The lift actuators of a barn robot swing on sleeves, one at each end, and these sleeves are your part.

An actuator's eye is 37 mm wide with a plain bore of 12.04 mm. One end's eye is aluminium, the other's stainless. Each eye sits between two stainless faces 38 mm apart. An M8 bolt with a lock nut runs through and pulls the faces together; the eye must still turn freely when the bolt is tight. The pull is 2,130 N at worst. The eye swings slowly, by up to 24°, some hundreds of times a day, in wet manure and with little care. Make 800 a year, one design for both ends.

A tight bolt and a free eye need a spacer that is longer than the eye. The sleeve is 38 mm long, so the bolt clamps it between the two faces and the 37 mm eye keeps 1 mm of end play.

The outside is 11.95 mm, which leaves about 0.1 mm in the eye's bore. The 8.2 mm bore is a close fit on the M8 bolt.

The pull spreads over 12 × 37 mm, under 5 MPa. With so low a pressure, seizing matters more than strength. A stainless sleeve could gall in the stainless eye, so I turn it from phosphor bronze bar, which does not gall in it and stands the wet. The aluminium eye is the weak spot: wet manure between it and the bronze makes a galvanic cell that eats the aluminium, and the oxide can fill the 0.1 mm gap and jam the eye. So both eyes are packed with waterproof grease when the sleeves go in, and once a year the sleeves are drawn, cleaned and greased afresh; white oxide on one means that the grease must be renewed sooner. A 0.4 mm chamfer on each outer edge guides it into the eye.

CAD program (CadQuery, mm):

```python
"""Eye sleeve."""

import cadquery as cq

ARM_GAP = 38
SLEEVE_D = 12
SLEEVE_PLAY = 0.05
SLEEVE_BORE = 8.2

d = SLEEVE_D - SLEEVE_PLAY
bore = SLEEVE_BORE
length = ARM_GAP
edge = 0.4

result = (
    cq.Workplane("XY")
    .circle(d / 2)
    .extrude(length)
    .faces("<Z or >Z")
    .edges()
    .chamfer(edge)
    .cut(cq.Workplane("XY").circle(bore / 2).extrude(length))
)
```
